Close the front of a small outdoor robot's hull, 40 a year, against rain and stones from -30 to +40 °C. Measure from the hull's centreline (plus is to the right as you face the nose), the floor's upper face and the cover's front face. Two 8 mm side plates, outer faces at ±183 mm, offer M4 threads at ±179, 38 up, and a top step 86 up that ends 44.4 back, with M3 threads 22 back. A sill has M3 threads at (-90, 13), (16, 19), (90, 13) and (167, 19). A camera block behind the face has its lens at (0, 64), lamps with 24.4 mm noses at (±44, 64), M3 threads at (±69, 62) and one on top at the centreline, 22 back. A temperature sensor hangs on an M3 screw at (136, 50). The deck's foam seal lands on top, 36 to 44 mm back, 88 mm up. Moving track belts start at ±199 mm. Sealant goes into all joints and under the screws.

Face and top landing can be one sheet with a single bend, so there is no seam at the nose's top edge. At 40 a year that means laser cutting and a press brake. I take 2 mm 5052-H32, which bends well at a 2 mm inside radius and stands weather under powder coat.

The face is 88 mm high. The flange runs 44 mm back, so that its last 8 mm carries the deck's seal, and its 2 mm thickness fills the step in the side plates. At 390 mm the cover is wider than the hull. This narrows the gap beside each belt from 16 to 4 mm.

Lens and lamps look out through three equal 25 mm holes, which leave the lamp noses 0.3 mm all round. The screw holes are plain clearance holes, 4.5 mm for M4 and 3.4 mm for M3, so the laser cuts everything in the flat.

The part in OpenSCAD (millimetres):

```openscad
// Nose cover. z = 0 is the ground, 44 mm below the floor's upper face; the front face lies on y = 0.
// NOSE_Y and NOSE_TOP_SCREW_Y are measured from midway between the robot's axles.

$fn = 96;
eps = 0.01;

CLEAR_3 = 3.4;
CLEAR_4 = 4.5;
SIDES = [1, -1];
HULL_W = 366;
BELLY = 41;
HULL_TOP = 132;
PLATE = 8;
COVER_T = 2;
BEND_R = 2;
FLOOR_T = 3;
WALL_X = HULL_W / 2 - PLATE;  // inner face of the side plates
FLOOR_Z = BELLY + FLOOR_T;
NOSE_Y = -285;
NOSE_W = 390;
NOSE_TOP = 44;
COVER_SCREWS = [for (side = SIDES) [side * (WALL_X + PLATE / 2), 82]];  // x, z
NOSE_TOP_SCREW_Y = -263;
NOSE_TOP_SCREWS = [for (x = [WALL_X + PLATE / 2, 0, -WALL_X - PLATE / 2]) [x, NOSE_TOP_SCREW_Y]];
SILL_SCREWS = [[-90, 57], [16, 63], [90, 57], [167, 63]];  // x, z
LENS_Z = 108;
PORT_D = 25;
LAMP_X = 44;
CARRIER_SCREWS = [[69, -2], [-69, -2]];
SENSOR_SCREW = [136, 94];  // x, z

NOSE_FACE_HOLES = concat(
    [for (p = COVER_SCREWS) [p, CLEAR_4]],
    [for (p = concat(SILL_SCREWS, [SENSOR_SCREW])) [p, CLEAR_3]],
    [for (p = CARRIER_SCREWS) [[p[0], LENS_Z + p[1]], CLEAR_3]],
    [for (x = [-LAMP_X, 0, LAMP_X]) [[x, LENS_Z], PORT_D]]
);
NOSE_TOP_HOLES = [for (p = NOSE_TOP_SCREWS) [[p[0], p[1] - NOSE_Y], CLEAR_3]];

// Points of an arc about a centre, from one angle to another.
function arc(centre, r, from, to, steps = 24) =
    [for (i = [0:steps]) let (a = from + (to - from) * i / steps)
        centre + r * [cos(a), sin(a)]];

// Hole down from z = 0; its depth is the sheet's thickness, so it goes right through.
module bore(diameter, depth) {
    translate([0, 0, -depth - eps])
        cylinder(d = diameter, h = depth + 2 * eps);
}

// The bent sheet, seen from the side: y, z.
module section() {
    bend = [COVER_T + BEND_R, HULL_TOP - COVER_T - BEND_R];
    polygon(concat(
        [[0, FLOOR_Z], [COVER_T, FLOOR_Z]],
        arc(bend, BEND_R, 180, 90),
        [[NOSE_TOP, HULL_TOP - COVER_T], [NOSE_TOP, HULL_TOP]],
        arc(bend, BEND_R + COVER_T, 90, 180)
    ));
}

module cover() {
    difference() {
        rotate([90, 0, 90])
            linear_extrude(height = NOSE_W, center = true)
                section();
        for (hole = NOSE_FACE_HOLES)
            translate([hole[0][0], 0, hole[0][1]])
                rotate([90, 0, 0])
                    bore(hole[1], COVER_T);
        for (hole = NOSE_TOP_HOLES)
            translate([hole[0][0], hole[0][1], HULL_TOP])
                bore(hole[1], COVER_T);
    }
}

cover();
```
